We need the roof over the rear half of a small folding drone, 200,000 a year. It also has to hold the rear arms open or folded.

Datum in mm: x from the middle, y toward the tail, z up from the ground.

- Chassis: deck top at z 19.4. Two hollow pillars end at (±7.5, 35), z 34, with 1.9 holes for screws from below.
- Rear hinges: axes at (±18.5, 43.5). Their collars are 6 wide, reach z 21.4 and run out to the deck's edge.
- Arm roots: a cam of radius 5.8 at z 10.7 to 11.7, with a ramp at each end of the swing. The deck is open beside it, from x 11.3 to 13.9.
- Front cover: meets this one at y −21.3, where the roof is 47 high. From x ±13.8 the seam slants back to (±18.2, −12.6); ahead of there the front cover and the chassis close the sides.
- Boards and aerial reach z 33.

An arm should let go at about 40 mN m, so that a crash folds it.

The cover is a thin ABS shell, about 1 mm thick, moulded in one piece with the arms' detents. Separate springs would add two parts and their fitting to every aircraft.

Each detent is a finger that hangs from the roof through the deck's opening, with its face 4.8 mm from the hinge axis. The 5.8 mm cam pushes it out by 1 mm as the arm swings. The finger tapers from 2 x 7 mm at its root to 1.1 x 2 mm near the tip, which spreads the bending along it. The 40 mN m is an estimate to be tested.

Two cored bosses come down to the pillars at z 34 and take 1.7 mm thread-forming screws. At the seam a tongue 18 mm wide reaches under the front cover, so the joint needs no screws of its own. Notches in the skirt clear the hinge collars. Coves of 0.5 mm ease the inside corners between roof and walls. The fingers' roots have the same coves, because they bend at every fold and could crack at a sharp corner. Toward the nose the cove is cut off where the roof steps up, so that it makes no undercut.

The part in FreeCAD (millimetres):

```python
"""Rear cover."""

import math
import FreeCAD as App
import Part
from FreeCAD import Vector

WALL = 1.0
DRAFT = 1.0
LOW_DRAFT = 0.6  # ribs, bores and the chassis
SHUT_OFF = 3  # edges at which the mould's halves slide shut on each other
COVE = 0.5  # radius of the inside corners between walls
PLAY = 0.2
PILOT = 1.35  # thread-forming screws
PILOT_DEPTH = 5.6
BOSS = 3.6


class REAR:
    """The rear arm."""
    x, y, z, sweep, straight, trunnion = 80, 64, 6.4, -12, 50.5, 3.2


LEFT, RIGHT = -1, 1
NECK_R = 17
NECK_ANGLE = 55
ROOT_LOW, ROOT_TOP = 4.3, 11.8
CAM_H = 1
CAM_LEAD = 2.4
DETENT_R, DETENT_W, DETENT_T, DETENT_ROOT_W, DETENT_ROOT_T = 4.8, 2, 1.1, 7, 2  # its finger
DECK_LOW = REAR.z + ROOT_TOP + PLAY
DECK_Z = DECK_LOW + WALL
TUB_HALF = 13.6
TAIL_Y = 55.6
STEP_Y = -12.6
BAY_HALF = 12.3
ROOF_ROWS = [(-72, 13.5, 42.6, 15.1, 0.8, 0.38), (-47, 13.2, 45.4, 14.4, 0.65, 0.35), (-21, 13.1, 46.4, 14, 0.5, 0.36), (4, 12.8, 45.5, 13.6, 0.35, 0.7),
             (30, 12.3, 42.7, 12.9, 0.25, 0.85), (56, 11.8, 38.9, 12.3, 0.2, 0.8)]
ROOF_CROWN, ROOF_HALF, OVER_ROOF = 0.35, 27, 48  # walls and bosses are drawn up to the last, and cut by the roof
WAIST, SEAM, SEAM_GAP = (18.2, STEP_Y), (13.8, -21.3), 0.2
TONGUE_Z = ROOF_ROWS[2][2] - WALL - 0.05
BACK_PLAN = [(WAIST[0] + 0.2, -30), (16.9, 40.2, 1.5), (10, 41.6, 1.5), (8.4, 54.2, 1.3)]
LUG_X = 23.5
LUG_PLAN = [(16, 26.5), (LUG_X, 40.5, 2), (LUG_X, TAIL_Y, 3)]
LUG_TOP, LUG_EDGE, LUG_CREST = 25.5, 22.8, 18.7
EYE_TOP, EYE_HALF = DECK_LOW + REAR.trunnion - PLAY, 3  # collar of the rear hinge
WELLS, WELL_TOP = [(-7.5, 35), (7.5, 35)], 34  # screws of the rear cover
SKIRT_Y, SKIRT_TOP = STEP_Y + 0.5, 43.4  # where the rear cover's skirt begins, under the shoulders

FLAT = App.Placement()
SIDE = App.Placement(Vector(), App.Rotation(Vector(1, 0, 0), 90))  # x, z; its own z runs toward -y
END = App.Placement(Vector(), App.Rotation(Vector(1, 1, 1), 120))  # y, z; its own z is x


def lean(height, draft=DRAFT):
    return abs(height) * math.tan(math.radians(draft))


def polar(r, angle, centre=(0, 0)):
    return (centre[0] + r * math.cos(math.radians(angle)), centre[1] + r * math.sin(math.radians(angle)))


def both_sides(half):
    """A symmetric outline from its right half, which runs from front to back."""
    return [*half, *((-p[0], *p[1:]) for p in reversed(half) if p[0])]


def oblong(x0, x1, y0, y1):
    x0, x1 = sorted((x0, x1))
    y0, y1 = sorted((y0, y1))
    return [(x0, y0), (x1, y0), (x1, y1), (x0, y1)]


def outline(points, inset=0.0):
    """A closed wire from corners (x, y) or (x, y, radius), moved inward by inset."""
    if sum(p[0] * q[1] - q[0] * p[1] for p, q in zip(points, [*points[1:], points[0]])) < 0:
        points = points[::-1]
    spots, bends = [Vector(p[0], p[1], 0) for p in points], []
    for point, before, here, after in zip(points, [spots[-1], *spots], spots, [*spots[1:], spots[0]]):
        a, b = (Vector(0, 0, 1).cross(way.normalize()) for way in (here - before, after - here))
        corner = here + (a + b) * (inset / (1 + a.dot(b)))
        if len(point) == 2:
            bends.append([corner])
            continue
        convex = math.copysign(1, a.cross(b).z)
        r = max(point[2] - inset * convex, 0.15)
        centre = corner + (a + b) * (convex * r / (1 + a.dot(b)))
        bends.append([centre - a * (convex * r), centre + (corner - centre).normalize() * r, centre - b * (convex * r)])
    edges = []
    for bend, following in zip(bends, [*bends[1:], bends[0]]):
        if len(bend) == 3:
            edges.append(Part.Arc(*bend).toShape())
        edges.append(Part.LineSegment(bend[-1], following[0]).toShape())
    return Part.Wire(edges)


def slab(points, z0, z1, draft=0.0, inset=0.0, on=FLAT):
    """Extrudes an outline from z0 to z1; its walls lean in by the draft."""
    start = outline(points, inset).translated(Vector(0, 0, z0))
    if draft:
        end = outline(points, inset + lean(z1 - z0, draft)).translated(Vector(0, 0, z1))
        solid = Part.makeLoft([start, end], True, True)
    else:
        solid = Part.Face(start).extrude(Vector(0, 0, z1 - z0))
    return solid.transformed(on.toMatrix())


def post(at, z0, z1, d, draft=DRAFT):
    """A round boss or bore with its root at z0 and the diameter d at z1."""
    height = abs(z1 - z0)
    return Part.makeCone(d / 2 + lean(height, draft), d / 2, height, Vector(*at, z0), Vector(0, 0, math.copysign(1, z1 - z0)))


def pivot(side):
    """The rear arm's hinge, a point of its curved neck."""
    x, y = polar(NECK_R, NECK_ANGLE - 90, (REAR.straight, NECK_R))
    turn = App.Rotation(Vector(0, 0, 1), REAR.sweep if side == LEFT else 180 - REAR.sweep)
    spot = Vector(side * REAR.x, REAR.y, 0) + turn.multVec(Vector(x, y * side, 0))
    return spot.x, spot.y


def detent_finger(side, root):
    """A tapered leaf that hangs from a top cover beside the arm's root; its tip bears on a ramp of the lobe and keeps the arm on its stop."""
    x, y = pivot(RIGHT)
    foot = REAR.z + ROOT_LOW
    knee, ceiling = foot + CAM_H + CAM_LEAD / 2, root - WALL / 2 + 0.02  # the coves at its root end just inside the roof
    taper = lambda tip, top: tip + (top - tip) * (ceiling - knee) / (root - knee)
    inner, outer, front, back = [], [], [], []
    for z, width, thickness, *cove in ((foot + 0.2, DETENT_W - 0.04, DETENT_T - 0.04), (knee, DETENT_W, DETENT_T),
                                       (ceiling, taper(DETENT_W, DETENT_ROOT_W), taper(DETENT_T, DETENT_ROOT_T), COVE)):
        face = x - DETENT_R + lean(z - foot, LOW_DRAFT)
        for edge, place in ((inner, face - thickness), (outer, face), (front, y - width / 2), (back, y + width / 2)):
            edge.append((place, z, *cove))
    flared = lambda low, high: [*low, (low[-1][0] - 1, ceiling), (low[-1][0] - 1, root), (high[-1][0] + 1, root), (high[-1][0] + 1, ceiling),
                                *reversed(high)]
    hip, step = BACK_PLAN[1:3]
    finger = slab([(side * u, *rest) for u, *rest in flared(inner, outer)], -y - 6, -y + 6, on=SIDE)
    finger = finger.common(slab(flared(front, back), -20, 20, on=END))
    # Cut off behind the wall where the roof steps up, so that the cove is no undercut
    return finger.common(slab([(side * u, v) for u, v in (hip[:2], step[:2], (step[0], y + 5), (hip[0], y + 5))], foot, OVER_ROOF,
                              inset=-WALL - 0.05))


def edges_of(room, wanted):
    """The edges of all its faces whose normal has a wanted z."""
    found = []
    for face in room.Faces:
        u0, u1, v0, v1 = face.ParameterRange
        if wanted(face.normalAt((u0 + u1) / 2, (v0 + v1) / 2).z):
            found += face.Edges
    return [e for e in room.Edges if any(e.isSame(other) for other in found)]


def ceiling_edges(room):
    """The edges of all its faces that look upward."""
    return edges_of(room, lambda z: z > 0.5)


def roof(inset=0.0):
    """All that lies under the faceted roof: a crowned spine, a crest on each side, and sloping shoulders."""
    sections = []
    for y, spine, z, crest, rise, slope in ROOF_ROWS:
        z -= inset * 1.03
        right = [(spine, y, z), (crest - 0.3 * inset, y, z + rise * (1 - inset) - 0.1 * inset),
                 (ROOF_HALF, y, z + rise - slope * (ROOF_HALF - crest) - inset * (math.hypot(1, slope) - 1)), (ROOF_HALF, y, 0)]
        left = [(-x, y, h) for x, _, h in reversed(right)]
        corners = [Vector(*p) for p in right + left]
        edges = [Part.LineSegment(p, q).toShape() for p, q in zip(corners, corners[1:])]
        edges.append(Part.Arc(corners[-1], Vector(0, y, z + ROOF_CROWN), corners[0]).toShape())
        sections.append(Part.Wire(edges))
    return Part.makeLoft(sections, True, False, False, 8)


def seam_plan(gap):
    """All that lies behind the cross seam."""
    way = (Vector(*WAIST, 0) - Vector(*SEAM, 0)).normalize()
    far = Vector(*WAIST, 0) + way * 8
    return both_sides([(SEAM[0] - 0.6 * gap, SEAM[1] + gap), (far.x - gap * 2.2, far.y), (40, far.y), (40, 80)])


def roof_boss(at, z):
    """A screw boss that hangs from the roof, cored all the way up."""
    boss = post(at, OVER_ROOF, z, BOSS)
    boss = boss.cut(Part.makeCylinder(PILOT / 2, PILOT_DEPTH, Vector(*at, z)))
    boss = boss.cut(post(at, z, z + 0.2, PILOT, 45))
    return boss.cut(post(at, z + PILOT_DEPTH, OVER_ROOF, 0.95))


def rear_lugs(inset=0.0):
    lugs = slab(both_sides(LUG_PLAN), DECK_Z - inset, LUG_TOP + 1, DRAFT, inset - lean(inset))
    half = [(30, 10), (30, LUG_TOP - (LUG_TOP - LUG_EDGE) * (30 - LUG_CREST) / (LUG_PLAN[1][0] - LUG_CREST)), (LUG_CREST, LUG_TOP)]
    return lugs.common(slab(both_sides(half), -60, -20, inset=inset, on=SIDE))


def rear_skin(inset=0.0):
    skin = slab(both_sides(BACK_PLAN), DECK_Z - inset, OVER_ROOF, DRAFT, inset - lean(inset))
    return skin.common(roof(inset)).fuse(rear_lugs(inset)).removeSplitter()


def rear_room():
    """The room in the rear cover, with coves between its roof, its walls and the returns that close the waist."""
    waist, hip, step, tail = BACK_PLAN
    lugs = rear_lugs(WALL)
    lugs = lugs.makeFillet(COVE, ceiling_edges(lugs))
    room = slab(both_sides([waist, hip[:2], step, tail[:2]]), DECK_LOW, OVER_ROOF, DRAFT, WALL - lean(WALL))
    room = room.common(roof(WALL))
    for side in (LEFT, RIGHT):
        room = room.cut(slab(oblong(side * (BAY_HALF + 0.2), side * 20, STEP_Y, STEP_Y + 1.8), OVER_ROOF, DECK_LOW, LOW_DRAFT))
    walls = [e for e in edges_of(room, lambda z: abs(z) < 0.5) if e.CenterOfMass.y > STEP_Y + 1]
    corners = [e for e in walls if abs(e.tangentAt((e.FirstParameter + e.LastParameter) / 2).z) > 0.9
               and (abs(e.CenterOfMass.x) > TUB_HALF or e.CenterOfMass.y > tail[1] - 2)]
    rim = [e for e in ceiling_edges(room) if any(e.isSame(wall) for wall in walls)]
    return room.makeFillet(COVE, rim + corners).fuse(lugs).removeSplitter()


def under_shoulder():
    """Ahead of the waist only the rear cover's roof goes on. The skirt's front corners lean back on a tapered chamfer"""
    sections = []
    for z in (DECK_LOW, SKIRT_TOP):
        face, corner = SKIRT_Y - lean(z - DECK_LOW, LOW_DRAFT), WAIST[0] - 0.3 - lean(z - DECK_LOW)
        chamfer = 0.15 + lean(SKIRT_TOP - z, SHUT_OFF) - lean(SKIRT_TOP - z, LOW_DRAFT)
        plan = both_sides([(40, -50), (40, face + chamfer), (corner, face + chamfer), (corner - 0.6 * chamfer, face)])
        sections.append(outline(plan).translated(Vector(0, 0, z)))
    return Part.makeLoft(sections, True, True)


def eye_notch(side):
    """The collars of the rear hinges stand flush in the cover's skirt."""
    x, y = pivot(side)
    return slab(oblong(x, side * 30, y - EYE_HALF - 0.15, y + EYE_HALF + 0.15), DECK_Z - 1, EYE_TOP + 0.1, DRAFT)


inner_skin = rear_skin(WALL / 2)
cover = rear_skin().cut(rear_room())
for at in WELLS:
    cover = cover.fuse(roof_boss(at, WELL_TOP).common(inner_skin))
cover = cover.cut(under_shoulder())
for side in (LEFT, RIGHT):
    cover = cover.cut(eye_notch(side))
for side in (LEFT, RIGHT):
    cover = cover.fuse(detent_finger(side, LUG_TOP - WALL / 2))
cover = cover.common(slab(seam_plan(SEAM_GAP), 0, OVER_ROOF))
y, z = SEAM[1], TONGUE_Z  # a tongue goes under the front cover
tongue = slab([(y - 2.5, z - WALL + 0.3), (y - 2, z - WALL), (y + 1.6, z - WALL), (y + 1.6, z + 0.7), (y + SEAM_GAP, z + 0.7), (y + SEAM_GAP, z),
               (y - 2.5, z)], -9, 9, on=END)

result = cover.fuse(tongue).removeSplitter()
Part.show(result)
```
